A cart's Wi-Fi antenna sits inside a closed steel tower and can't be heard through it. The tower has an opening for it, 92 mm wide and 84 high. Design the cover for that opening.

It is fitted from inside, against a steel frame 4 mm thick round the opening. Seen from the opening's middle, the frame has M3 threads at ±52 mm across and ±32 mm up. A self-adhesive patch antenna, 60 x 40 mm, sticks to the cover's inner face. People must not see the wiring behind it, and a knuckle pressing with 50 N must not break it. Indoor use, and 60 a year.

The cover must let radio through and hide what is behind, so metal is out. Black acrylic does both and keeps its gloss without paint. A laser cuts outline and holes in one pass, with a clean edge.

It is a plain plate, 120 x 96 x 3 mm, with 4 mm corners. That overlaps the opening by 14 mm at each side, where the screws are, and by 6 mm above and below. A push from outside is held by the screws alone. Treated as a strip between them, 104 mm long, the plate sees 50 x 104 / 4 = 1.3 N m on 144 mm³, or about 9 MPa, a small part of acrylic's strength.

The four holes are 3.4 mm for M3, so the screws don't press on their edges, and each leaves over 6 mm of material to the side. The inner face stays flat for the antenna.

CAD program (FreeCAD, mm):

```python
"""Window."""

import FreeCAD as App
import Part
from FreeCAD import Vector

WINDOW_W = 92
WINDOW_H = 84
WINDOW_T = 3
WINDOW_RIM = 12
CLEARANCE = {3: 3.4, 4: 4.5, 5: 5.5, 6: 6.6}


def barrel(d, start, end, at=((0, 0),)):
    """Round bosses along the normal of a plane."""
    return [Part.makeCylinder(d / 2, abs(end - start), Vector(u, v, min(start, end))) for u, v in at]


def grid(size, at=(0, 0)):
    w, h = size if isinstance(size, tuple) else (size, size)
    return [(at[0] + i * w / 2, at[1] + k * h / 2) for i in (-1, 1) for k in (-1, 1)]


def pad(w, h, t, r):
    box = Part.makeBox(w, h, t, Vector(-w / 2, -h / 2, 0))
    corners = [e for e in box.Edges if e.BoundBox.ZLength > t / 2]
    return box.makeFillet(r, corners)


WINDOW_SCREWS = grid((WINDOW_W + WINDOW_RIM, WINDOW_H - 20))

p = pad(WINDOW_W + 2 * WINDOW_RIM + 4, WINDOW_H + WINDOW_RIM, WINDOW_T, 4)
p = p.cut(barrel(CLEARANCE[3], 0, WINDOW_T, WINDOW_SCREWS))

result = p
Part.show(result)
```
